Two propeller motors pull a drone along, each on an aluminium mount with a round spigot. The wing's nacelle beam is nylon, which creeps under a clamped screw. This part stands between them.

- Datum: the motor's mounting face, distances measured rearward along the shaft.
- Spigot: 15.97 mm diameter, from 22 to 44 mm, behind a 21 mm shoulder that meets this part's front face. It has M3 threads, square to the shaft, at 29 and 38 mm, reached from below.
- Beam: socket of 20.4 mm bore, from 23 to 45 mm, with 7.3 mm access holes in line with the threads.
- The motor must come off without disturbing the beam, and go back true.
- Loads: 27 N thrust, 0.66 N·m torque, and vibration.
- 600 a year.

The point is to keep the screw's clamping force out of the nylon. A sleeve of 6061 aluminium, bonded into the beam, does it: the screws pull the spigot against the sleeve's bore, so only metal is squeezed.

It is 20 mm outside, 16 mm inside and 23 mm long. The spigot slides with 0.03 mm of play, and the socket leaves 0.2 mm all round for glue. The socket holds 22 mm of its length, so the glued face is about π × 20 × 22 = 1,380 mm². The torque puts 66 N on it and the thrust 27 N, which is under 0.1 MPa.

Two 3.4 mm holes go through the lower wall only. They are countersunk 1.66 mm deep in the 2 mm wall, so M3 countersunk heads lie flush. Chamfers of 0.5 mm help it into the socket and the spigot into the bore.

A round part with one accurate bore is a lathe job.

CAD program (OpenSCAD, mm):

```openscad
// Mount sleeve. Is bonded into the nacelle beam. Two countersunk screws pull the
// mount's spigot against its bore, so that no nylon is clamped. Z = 0 is the motor's
// mounting face, +Z points forward along the shaft, and -X is down.

$fn = 96;

LEAD_IN = 0.5;
M3_CLEAR = 3.4;
MOUNT_SHOULDER = 22;
MOUNT_SCREW_AT = [29, 38];
MOUNT_SLEEVE_BORE = 16;
MOUNT_SLEEVE_D = 20;
MOUNT_SLEEVE_L = 23;
M3_COUNTERSINK = 6.72;  // ISO 10642

eps = 0.01;

inner = MOUNT_SLEEVE_BORE / 2;
outer = MOUNT_SLEEVE_D / 2;
front = -MOUNT_SHOULDER;
rear = -MOUNT_SHOULDER - MOUNT_SLEEVE_L;

// A hole down from z = 0, with a 90 degree countersink at its mouth.
module countersunk_hole(d, head_d, depth) {
    sink = (head_d - d) / 2;
    rotate_extrude()
        polygon([
            [0, -depth],
            [d / 2, -depth],
            [d / 2, -sink],
            [head_d / 2 + eps, eps],
            [0, eps]
        ]);
}

difference() {
    rotate_extrude()
        polygon([
            [inner, rear],
            [outer - LEAD_IN, rear],
            [outer, rear + LEAD_IN],
            [outer, front],
            [inner + LEAD_IN, front],
            [inner, front - LEAD_IN]
        ]);

    for (z = MOUNT_SCREW_AT)  // from below
        translate([-outer, 0, -z])
            rotate([0, -90, 0])
                countersunk_hole(M3_CLEAR, M3_COUNTERSINK, outer);
}
```
